We need one cover for five openings on a robot arm. Two are recesses, 26 mm in diameter, in which a nut turns with its lever; the bolt ends at least 7 mm below the rim. Three are 24 mm core holes in hollow castings.

Every opening lies in the middle of a flat machined face on a round boss, 42 mm in diameter or slightly more. Four M3 threads, at least 7 mm deep, surround it on a 33.5 mm circle. Cables and sleeves pass close by, so nothing may stand up that could catch them.

The covers carry no load. They keep wires and fingers out indoors (IP40), and come off now and then for a spanner. That makes 2,000 a year.

Nothing inside reaches the rim, so a flat disc will do for all five places. I turn it from 6061-T6 bar: it is round, it is light on a moving arm, and one setting up serves all 2,000.

The diameter is 42 mm, flush with the smallest boss. The disc is 4 mm thick, which is what the screws ask for. Countersunk M3 heads leave nothing to catch a cable, and their 6.8 mm sinks go 1.7 mm below the surface before they meet the 3.4 mm holes. More than 2 mm of straight hole remains under each head. On the 33.5 mm circle the sinks keep just under 1 mm of rim outside them.

The underside is plain. It needs no spigot, because four screws place a cover well enough when nothing runs in it.

CAD program (OpenSCAD, mm):

```openscad
// Eye cap. Covers the nuts in the crank's eyes, and the core holes of the arms.

$fn = 96;

CLEAR = 3.4;  // M3
CRANK_EYE_D = 42;
CAP_T = 4;
EYE_CAP_PCD = 33.5;
SINK_D = 6.8;
eps = 0.01;

module ring(pcd, count, start = 0) {
    for (k = [0 : count - 1])
        rotate([0, 0, start + 360 * k / count])
            translate([pcd / 2, 0, 0])
                children();
}

module drill(d, depth) {
    translate([0, 0, -depth - eps])
        cylinder(h = depth + 2 * eps, d = d);
}

// A 90 degree countersink, d wide at the face
module sink(d) {
    r = d / 2;
    translate([0, 0, -r])
        cylinder(h = r + eps, r1 = 0, r2 = r + eps);
}

module cap_cuts(pcd) {
    translate([0, 0, CAP_T])
        ring(pcd, 4) {
            union() {
                drill(CLEAR, CAP_T);  // screws
                sink(SINK_D);  // screw heads
            }
        }
}

difference() {
    cylinder(h = CAP_T, d = CRANK_EYE_D);
    cap_cuts(EYE_CAP_PCD);
}
```
